- The head of a green toy-like robot: it shows a face and houses the battery. 50 a year.
- Datum: middle of the open underside, which rests on the torso's shelf.
- A spigot enters from below: 36.2 mm wide, from 5.4 in front to 6.0 behind. Its ends rise 12 mm, its middle 5. M2 inserts in its back lie 10 mm to each side, 2.4 up, for M2 x 4 screws.
- On the spigot's middle stand two cells, 30 x 25 mm and up to 5.3 thick each, with a 2 mm board at one end and 1 mm foam bands. They need 1 mm to swell.
- A hat with a 6.2 mm socket, 3.4 deep, goes on top. Two black pupils with 2 mm pins, 0.8 long, go in the eyes.
- The arms' claws sweep past from 37.4 mm outward round an axis 3.5 below and 2.2 ahead of the datum, coming within 19 mm of the middle plane.
- The robot falls on its head: 0.06 J.

The battery sets the depth. Two cells of 5.3 mm plus 1 mm to swell need 11.6 mm; with a 1.6 mm face and a 1.2 mm back the head is 14.4 mm deep.

Printed in PETG, it stands on its open rim. The spigot's socket is 36.6 mm wide, then narrows at 45° to a 33 mm pocket that centres the cells, so inside only the crown has to bridge, across the short way. A 0.3 mm lead-in helps the head over the spigot, and two screws through the back wall hold it.

The head is 39 mm wide and 32.6 high. Its upper back corner lies 37.3 mm from the arms' axis, and the rounded crown sides give the claws more room.

The face is relief, without paint: eye rings 1 mm proud with dished centres, and a mouth whose tooth gaps leave 0.8 mm of wall. A 6 x 3 mm peg carries the hat.

The part in build123d (millimetres):

```python
"""Head. The origin lies in the middle of the open underside."""

from build123d import *

PLAY, AIR, LEAD_IN = 0.2, 0.4, 0.3  # between prints that push together, between those that must not meet, and the chamfer that finds the way
M2_CLEAR = 2.4
HORN_H = 12
HEAD_W = 39
HEAD_D = 14.4
HEAD_H = 32.6
HEAD_EDGE = 2.4
CROWN_EDGE = 1.6
HEAD_WALL, FACE_WALL, CROWN_WALL = 1.2, 1.6, 1.2  # they leave the thickest cells, 5.3 each, 1 mm to swell
HEAD_SCREW_X, HEAD_SCREW_Z = 10, 2.4
EYE_X, EYE_Z, EYE_D, EYE_BORE, EYE_RISE, EYE_SINK = 8.4, 22, 13, 8.2, 1, 0.6
PUPIL_PIN_D = 2
MOUTH_Z, MOUTH_H, MOUTH_SINK, GAPS, GAP_PITCH, GAP_W, GAP_SINK = 9.2, 5.6, 0.4, 6, 3, 1.8, 0.8
HAT_PEG_D, HAT_PEG_H = 6, 3
ROOM_W, ROOM_D = HEAD_W - 2 * HEAD_WALL, HEAD_D - FACE_WALL - HEAD_WALL
ROOM_Y = (FACE_WALL - HEAD_WALL) / 2  # from the head's middle
CELL_L = 30
GUARD_L = 2
POCKET_W = CELL_L + GUARD_L + 1
UP = (Align.CENTER, Align.CENTER, Align.MIN)
DOWN = (Align.CENTER, Align.CENTER, Align.MAX)
SIDES = (-1, 1)


def front(y):
    """A sketch plane across the body at depth y, with x across and z up; its normal points forward."""
    return Plane.XZ.offset(-y)


face = -HEAD_D / 2
with BuildPart() as head:
    Box(HEAD_W, HEAD_D, HEAD_H, align=UP)
    fillet(head.edges().filter_by(Axis.Z).group_by(Axis.Y)[0], HEAD_EDGE)
    fillet(head.edges().group_by(Axis.Z)[-1].sort_by(Axis.Y)[:-1], CROWN_EDGE)
    for side in SIDES:  # eye rings
        with Locations(Plane(origin=(side * EYE_X, face, EYE_Z), z_dir=(0, -1, 0))):
            Cone(EYE_D / 2, EYE_D / 2 - 1.2 * EYE_RISE, EYE_RISE, align=UP)
            with Locations((0, 0, -EYE_SINK)):
                Cone(EYE_BORE / 2 - EYE_SINK, EYE_BORE / 2, EYE_SINK + EYE_RISE, align=UP, mode=Mode.SUBTRACT)
            Cylinder(PUPIL_PIN_D / 2 + PLAY / 2, FACE_WALL, align=DOWN, mode=Mode.SUBTRACT)
    with BuildSketch(Plane.YZ):  # mouth; its upper lip slopes
        low, high = MOUTH_Z - MOUTH_H / 2, MOUTH_Z + MOUTH_H / 2
        Polygon((face, low), (face + MOUTH_SINK, low), (face + MOUTH_SINK, high - MOUTH_SINK), (face, high), align=None)
    extrude(amount=((GAPS - 1) * GAP_PITCH + GAP_W) / 2, both=True, mode=Mode.SUBTRACT)
    with BuildSketch(front(face)):  # gaps between the teeth
        with Locations((0, MOUTH_Z)):
            with GridLocations(GAP_PITCH, 0, GAPS, 1):
                Rectangle(GAP_W, MOUTH_H)
    extrude(amount=-GAP_SINK, mode=Mode.SUBTRACT)
    narrows = HORN_H + AIR + (ROOM_W - POCKET_W) / 2
    for z, width, more in ((0, ROOM_W, 2 * LEAD_IN), (LEAD_IN, ROOM_W, 0), (HORN_H + AIR, ROOM_W, 0), (narrows, POCKET_W, 0), (HEAD_H - CROWN_WALL, POCKET_W, 0)):
        with BuildSketch(Plane.XY.offset(z)):  # battery room: a lead-in, the spigot's socket, and a pocket that centres the cells
            with Locations((0, ROOM_Y)):
                RectangleRounded(width + more, ROOM_D + more, HEAD_EDGE - HEAD_WALL + more / 2)
    loft(ruled=True, mode=Mode.SUBTRACT)
    chamfer(head.faces().filter_by(Plane.XY).sort_by(Axis.Z)[-2].edges(), 0.8)
    with Locations((0, 0, HEAD_H)):  # peg for the hat
        Cylinder(HAT_PEG_D / 2, HAT_PEG_H, align=UP)
    chamfer(head.edges().group_by(Axis.Z)[-1], 0.5)
    with BuildSketch(front(-face)):  # screw holes
        with Locations(*[(side * HEAD_SCREW_X, HEAD_SCREW_Z) for side in SIDES]):
            Circle(M2_CLEAR / 2)
    extrude(amount=HEAD_WALL, mode=Mode.SUBTRACT)

result = head.part
```
